Cutting blade for a robotic mower, three on each machine, 60,000 a year plus spares.

It swings freely on a shoulder screw, and everything is measured from that screw's axis. The shoulder is 6 mm across and 1.2 mm long, under a head 10 mm across. The screw circles the cutter's axis at 84 mm radius and 2,600 rpm. The motor changes direction from time to time to spread the wear.

The tips must sweep a circle at least 210 mm across, and must stay inside 224 mm, because a fixed guard begins at 229 mm. When a blade meets a stone it has to be able to swing back under its carrier.

It cuts grass daily, wet or dry, and is thrown away when blunt, so it should be cheap.

A blade that swings can be thin: spin holds it out, and stones push it back. It is stamped from 0.6 mm strip of 420 stainless, which resists wet grass and can be hardened to hold an edge.

It is a plain rectangle, 35 x 18 mm, with the eye 9 mm from one end. The tip then reaches 26 mm past the pivot and sweeps a 220 mm circle.

Both long edges are ground at 16°, because the motor runs both ways. A land of 0.05 mm is left at the edge.

The eye is 6.4 mm, 0.4 mm over the shoulder, and the shoulder is twice as long as the blade is thick. Dried grass juice should not lock it.

The blade weighs 2.5 g, with its centre at 93 mm radius, and so pulls with 17 N. Beside the eye some 6 mm² of steel remain, which gives 3 MPa. Wear and knocks set the thickness, not the pull.

CAD program (CadQuery, mm):

```python
"""Blade. Its eye is the origin; both long edges are ground"""

import math
import cadquery as cq

BLADE_L, BLADE_W, BLADE_T, BLADE_HOLE, BLADE_EYE, BLADE_BEVEL = 35, 18, 0.6, 6.4, 9, 16

w, run = BLADE_W / 2, (BLADE_T - 0.05) / math.tan(math.radians(BLADE_BEVEL))
blade = (
    cq.Workplane("YZ", origin=(-BLADE_EYE, 0, 0))  # y, z
    .polyline([(-w, 0), (w, 0), (w, 0.05), (w - run, BLADE_T), (run - w, BLADE_T), (-w, 0.05)])
    .close()
    .extrude(BLADE_L)
    .cut(cq.Workplane("XY").circle(BLADE_HOLE / 2).extrude(2, both=True))
)

result = blade
```
